The fastest idler in our steering servo takes the motor's speed down first. It runs at about 2,800 rpm, greased, on a fixed 1.2 mm steel pin, and should be quiet.

Heights are from the top of the 2.6 mm boss under it; the deck round the boss is at -0.85. Both mates lie to the same side.

- Motor pinion: module 0.2, 20° flanks, 10 teeth shifted +0.35, tip 2.54 mm, axis 6.4 mm away, from -0.95 to 0.35. Reduction 54 : 10.
- Driven wheel: module 0.28, 20° flanks, 38 teeth shifted -0.69, tip 10.8 mm, axis 6.65 mm away, from 1.15 to 2.85. Reduction 38 : 10.

Another gear rides on top of this one at 3.2. The side walls are 11.36 mm apart. At stall the teeth carry 2.2 N in and 7.7 N out. Quantity: 200,000 a year.

Speed and quiet running matter more here than strength. Acetal slides well on steel, and at 7.7 N I estimate under 50 MPa at the pinion's roots against a yield near 65. Injection moulding makes the fine teeth in one shot, with the bore in the same tool half so that they run concentric.

The motor pinion sits low, beside the boss rather than above it. So the wheel is cupped: a recess 3.4 mm wide at its mouth and 0.7 mm deep fits over the boss, and the 0.9 mm wheel hangs level with the motor pinion, 0.2 mm off the deck. A hub 5 mm across stiffens the cup, with a 0.75 mm web on the running face.

The wheel has 54 teeth and is 11.06 mm across. The 10-tooth pinion is 2.35 mm long, enough to cover the driven wheel, and its end carries the next gear. The bore is 1.24 mm. The gate marks are sunk 0.4 mm, off the running face.

The model, in FreeCAD:

```python
"""First gear. Its origin lies on the axis in the wheel's underside, 0.65 below the top of the boss, with 0.05 of play over the boss; both mates lie toward -x."""

import FreeCAD as App
import Part
from FreeCAD import Vector
from math import atan, cos, degrees, hypot, pi, radians, sin, sqrt, tan


class Gear:
    def __init__(self, teeth, shift, tip_d):
        self.teeth, self.shift, self.tip_d = teeth, shift, tip_d


class Stage:
    def __init__(self, module, angle, centres, backlash, pinion, wheel):
        self.module, self.angle, self.centres = module, angle, centres
        self.backlash, self.pinion, self.wheel = backlash, pinion, wheel


EDGE_R = 0.2
BOSS_DRAFT = 1
WALL = 0.8
INSIDE_R = 0.3
MOUTH = 0.15
MOTOR_X = -6.4
SECOND_X = -6.65
STAGE_1 = Stage(0.2, 20, -MOTOR_X, 0.03, Gear(10, 0.35, 2.54), Gear(54, -0.35, 11.06))
STAGE_2 = Stage(0.28, 20, -SECOND_X, 0.04, Gear(10, 0.45, 3.56), Gear(38, -0.69, 10.8))
TIP_CLEARANCE = 0.2  # in modules
CENTRE_PIN_D = 1.2
RUNNING_PLAY = 0.04
WEB = 0.75
FIRST_WHEEL_H, FIRST_PINION_H, CUP_BORE, CUP_DEPTH = 0.9, 2.35, 3.4, 0.7
GATES = 3
GATE_WELL_D = 1.2
GATE_WELL_DEPTH = 0.4
GATE_WELL_DRAFT = 15
GATE_R = 2.5
FIRST_H = CUP_DEPTH + WEB + FIRST_PINION_H
Z = Vector(0, 0, 1)


def polar(radius, angle):
    return Vector(radius * cos(radians(angle)), radius * sin(radians(angle)), 0)


def teeth(stage, gear, mate, turn):
    """Involute spur teeth; one arc forms each root, clear of the mate's tips. A gap is centred at the angle turn."""
    alpha, tip = radians(stage.angle), gear.tip_d / 2
    base = stage.module * gear.teeth / 2 * cos(alpha)
    root = stage.centres - mate.tip_d / 2 - TIP_CLEARANCE * stage.module
    half_gap = (pi / 2 - 2 * gear.shift * tan(alpha) + stage.backlash / stage.module / 2) / gear.teeth - tan(alpha) + alpha

    def flank(roll, side):
        return polar(base * hypot(1, roll), side * degrees(half_gap + roll - atan(roll)))

    def bottom(roll):
        """The lowest radius of the arc that leaves both flanks at that roll."""
        return base * (roll + (1 - sin(half_gap + roll)) / cos(half_gap + roll))

    start = min((k / 1000 for k in range(500)), key=lambda roll: abs(bottom(roll) - root))
    end = sqrt(((tip + stage.module / 25) / base) ** 2 - 1)
    left, right = ([flank(start + (end - start) * k / 5, side) for k in range(6)] for side in (1, -1))
    left_curve, right_curve = Part.BSplineCurve(), Part.BSplineCurve()
    left_curve.interpolate(left)
    right_curve.interpolate(right)
    apex = Vector(tip + stage.module, 0, 0)
    gap = Part.Face(Part.Wire([
        left_curve.toShape(),
        Part.LineSegment(left[-1], apex).toShape(),
        Part.LineSegment(apex, right[-1]).toShape(),
        right_curve.toShape(),
        Part.Arc(right[0], Vector(bottom(start), 0, 0), left[0]).toShape(),
    ]))
    # Turned with the gaps, so that the circle's seam falls in one of them
    disc = Part.Face(Part.Wire(Part.makeCircle(tip))).rotated(Vector(), Z, turn)
    gaps = [gap.rotated(Vector(), Z, turn + 360 * k / gear.teeth) for k in range(gear.teeth)]
    return disc.cut(gaps).Faces[0]


def pinion_of(stage, toward):
    """With a tooth toward its wheel."""
    return teeth(stage, stage.pinion, stage.wheel, toward + 180 / stage.pinion.teeth)


def wheel_of(stage, toward):
    """With a gap toward its pinion."""
    return teeth(stage, stage.wheel, stage.pinion, toward)


def gate_wells(radius):
    """Wells in a gear's underside, evenly round its bore."""
    top_r = GATE_WELL_D / 2 - GATE_WELL_DEPTH * tan(radians(GATE_WELL_DRAFT))
    return [Part.makeCone(GATE_WELL_D / 2, top_r, GATE_WELL_DEPTH, polar(radius, 360 * k / GATES)) for k in range(GATES)]


def socket(diameter, depth):
    """A flat-ended hole along +z, with a lead-in at its mouth."""
    lead_in = Part.makeCone(diameter / 2 + MOUTH, diameter / 2, MOUTH)
    return lead_in.fuse(Part.makeCylinder(diameter / 2, depth - MOUTH, Vector(0, 0, MOUTH)))


def drafted_boss(radius, height, edge_r):
    """A round boss that narrows upward, with its top edge rounded."""
    boss = Part.makeCone(radius, radius - height * tan(radians(BOSS_DRAFT)), height)
    return boss.makeFillet(edge_r, [e for e in boss.Edges if e.CenterOfMass.z > height - 1e-6])


# Low on the centre pin; its cup covers the pin's boss
wheel = wheel_of(STAGE_1, 180).extrude(Vector(0, 0, FIRST_WHEEL_H))
boss = drafted_boss(CUP_BORE / 2 + WALL, CUP_DEPTH + WEB - FIRST_WHEEL_H, INSIDE_R)
boss.translate(Vector(0, 0, FIRST_WHEEL_H))
pinion = pinion_of(STAGE_2, 180).extrude(Vector(0, 0, FIRST_PINION_H))
pinion.translate(Vector(0, 0, CUP_DEPTH + WEB))
gear = wheel.fuse(boss).fuse(pinion).removeSplitter()

gear = gear.cut(drafted_boss(CUP_BORE / 2, CUP_DEPTH, EDGE_R))
gear = gear.cut(socket(CENTRE_PIN_D + RUNNING_PLAY, FIRST_H - CUP_DEPTH).translated(Vector(0, 0, CUP_DEPTH)))
gear = gear.cut(gate_wells(GATE_R))

result = gear
Part.show(result)
```
